The control cabinet of a welding machine, about 25 kg, stands on two level arms that reach out from the frame, and each arm needs a prop from below: 400 a year. The arm is a 30 mm wide steel tube. Its underside is 60 mm above the floor and starts at the top of a vertical steel post, 30 mm wide, whose outer face is the datum. The post's foot is 10 mm above the floor. The prop runs from that face to the arm's underside, which it should meet about 200 mm out, short of the cabinet's first bolt at 235 mm. The cabinet's weight acts 260 mm out. Both neighbours are welded steel.

There are only 50 mm of height between the post's foot and the arm, so the prop has to lie almost flat. At 7 degrees, a 200 mm piece starts with its middle about 26 mm above the floor and just reaches the arm's underside.

I use S235 tube, 30 × 20 × 2 mm, laid flat: its 30 mm width matches post and arm, and its 20 mm height fits the gap. Strength doesn't decide the section. Half the cabinet is 123 N, which asks for about 160 N under the arm. Carried by thrust alone at this angle, that is 160 / sin 7° = 1.3 kN, or about 7 MPa in 177 mm² of steel.

The tube is sawn twice. The end at the post is bevelled by 7 degrees so that it lies flush for welding. The outer end is cut square, and its upper edge meets the arm.

The model, in CadQuery:

```python
"""Arm brace. The origin is the middle of the bevelled end, on the post's outer face; z runs up along the tube to the arm, and +y is its upper side."""

import cadquery as cq

BRACE_W, BRACE_H, BRACE_WALL, BRACE_R = 30, 20, 2, 3
BRACE_LENGTH, BRACE_ANGLE = 200, 7


def tube(w, h, wall, r, length):
    stock = cq.Workplane("XY").rect(w, h).extrude(length).edges("|Z").fillet(r)
    bore = (
        cq.Workplane("XY")
        .rect(w - 2 * wall, h - 2 * wall)
        .extrude(length)
        .edges("|Z")
        .fillet(r - wall)
    )
    return stock.cut(bore)


waste = (
    cq.Workplane("XY")
    .rect(2 * BRACE_W, 3 * BRACE_H)
    .extrude(-2 * BRACE_H)
    .rotate((0, 0, 0), (1, 0, 0), BRACE_ANGLE)
)
brace = (
    tube(BRACE_W, BRACE_H, BRACE_WALL, BRACE_R, BRACE_LENGTH + BRACE_H)
    .translate((0, 0, -BRACE_H))
    .cut(waste)
)

result = brace
```
